An operator in thick gloves must fix a disrupting tool to a robot's turret, and take it off again, without other tools. Each tool has its own clamp, one left and one right: 120 a year.

- Tool: barrel 26 mm across, 3 kg, recoilless. It may point in any direction, straight up included.
- The barrel's axis lies 21 mm above a flat lid, in line with a loose guide further forward.
- The lid has two holes for M4 screws from below, 18 mm apart along the barrel and 11 mm from its axis, on the turret's inner side.
- Along the barrel there are 43 mm of room. Across it there are 38 mm inward and 44 mm outward.
- The hand reaches in from above, on the outer side.
- Rain and mud.

The tool doesn't kick, so the clamp holds only 29 N, even with the barrel upright. A split block that a T-knob pulls together does this with one hand.

It is milled from 6061-T6, 34 mm long, and bored 26.2 mm. A 2 mm saw cut, made last so that the bore stays round, opens it toward the outer side. There an M6 knob passes through the upper jaw into a thread in the lower one, 21 mm from the barrel's axis.

With a bore no wider than the barrel, a gloved hand couldn't count on sliding the tool in or out, least of all with mud on it. So the bore is 0.2 mm wider; to grip, the cut closes by about 0.6 of its 2 mm.

The back of the ring, opposite the cut, is 5.9 mm thick at its thinnest and bends as the knob turns.

Under the middle of the bore only 7.9 mm of metal is left. The lid's screws stand 11 mm to the side, where there are 14 mm, enough for 7.2 mm of thread.

Knob and screws lie evenly about the block's middle, so the same piece, turned round, serves the other side.

The model, in build123d:

```python
"""Tool clamp. Drawn from the lid, under the barrel's axis, 2 mm ahead of the block; +y is the outer side."""

from math import acos, sin, tan
from build123d import *

CLAMP_BORE = 26.2  # the 26 mm barrel slides in with play
CLAMP_Z = 21
X, Y, Z = Vector(1, 0, 0), Vector(0, 1, 0), Vector(0, 0, 1)
CUT = Mode.SUBTRACT
PITCH = {2: 0.4, 3: 0.5, 4: 0.7, 5: 0.8, 6: 1.0, 8: 1.25, 12: 1.5, 16: 1.5, 30: 1.0}
CLEAR = {2: 2.4, 3: 3.4, 4: 4.5, 5: 5.5, 6: 6.6, 8: 9.0}
SLIT = 2


def grid(us, vs):
    return [(u, v) for u in us for v in vs]


def across(axis):
    """The sketch plane square to an axis: (y, z) for X, (x, z) for Y, (x, y) for Z."""
    return Plane.YZ if axis == X else Plane.XZ if axis == Y else Plane.XY


def on(axis, level, spots=((0, 0),)):
    return [across(axis).from_local_coords(spot) + axis * level for spot in spots]


def facing(point, way):
    """A place at a point, with its z along way."""
    return Plane(point, x_dir=Y if abs(way.X) > 0.9 else X, z_dir=way).location


def outline(*corners):
    """A face through corners (u, v), rounded where a radius follows: (u, v, r)."""
    points, ends, edges = [Vector(*c[:2]) for c in corners], [], []
    for k, (corner, p) in enumerate(zip(corners, points)):
        if len(corner) < 3 or not corner[2]:
            ends.append((p, p))
            continue
        back, ahead = (points[k - 1] - p).normalized(), (points[(k + 1) % len(points)] - p).normalized()
        half, r = acos(back.dot(ahead)) / 2, corner[2]
        ends.append((p + back * (r / tan(half)), p + ahead * (r / tan(half))))
        edges.append(Edge.make_three_point_arc(ends[-1][0], p + (back + ahead).normalized() * (r / sin(half) - r), ends[-1][1]))
    edges += [Edge.make_line(a[1], b[0]) for a, b in zip(ends, ends[1:] + ends[:1]) if (a[1] - b[0]).length > 1e-6]
    face = Face(Wire(edges))
    return face if face.normal_at().Z > 0 else -face


def pad(axis, start, end, *sketches, mode=Mode.ADD):
    """Extrudes sketches along an axis."""
    extrude([Pos(axis * start) * (across(axis) * sketch) for sketch in sketches], amount=end - start, dir=axis, mode=mode)


def bore(points, into, *profile):
    """Holes with a profile of (diameter, depth) corners."""
    corners = [(0, 0), *profile] + [(0, profile[-1][1])] * (profile[-1][0] > 0)
    tool = Solid.revolve(Plane.XZ * outline(*[(d / 2, z) for d, z in corners]), 360, Axis.Z)
    add([facing(point, into) * tool for point in points], mode=CUT)


def drill(points, into, d, depth):
    bore(points, into, (d, 0), (d, depth))


def tap(points, into, size, depth):
    """Blind threads; the core hole goes two pitches deeper."""
    core, end = round(size - PITCH[size], 1), depth + 2 * PITCH[size]
    bore(points, into, (size, 0), (size, depth), (core, depth), (core, end), (0, end + 0.3 * core))


def slit(point, outward, normal):
    """A clamp's saw cut, from a point on its bore's axis."""
    add(Plane(point, x_dir=outward, z_dir=normal).location * Pos(0, -50, -SLIT / 2) * Solid.make_box(50, 100, SLIT), mode=CUT)


CLAMP_SCREWS = grid((-28, -10), [-11])
KNOB_AT = (-19, 21)

with BuildPart() as clamp:
    pad(X, -36, -2, outline((-19, 0), (28, 0), (28, 34, 3), (12.5, 34, 6.5), (6.5, 39, 8), (-19, 39, 14)))
    drill(on(X, -36, [(0, CLAMP_Z)]), X, CLAMP_BORE, 34)
    slit(Vector(-19, 0, CLAMP_Z), Y, -Z)
    drill(on(Z, 34, [KNOB_AT]), -Z, CLEAR[6], 34 - CLAMP_Z)
    drill(on(Z, 0, [KNOB_AT]), Z, 6, CLAMP_Z)
    tap(on(Z, 0, CLAMP_SCREWS), Z, 4, 7.2)

result = clamp.part
```
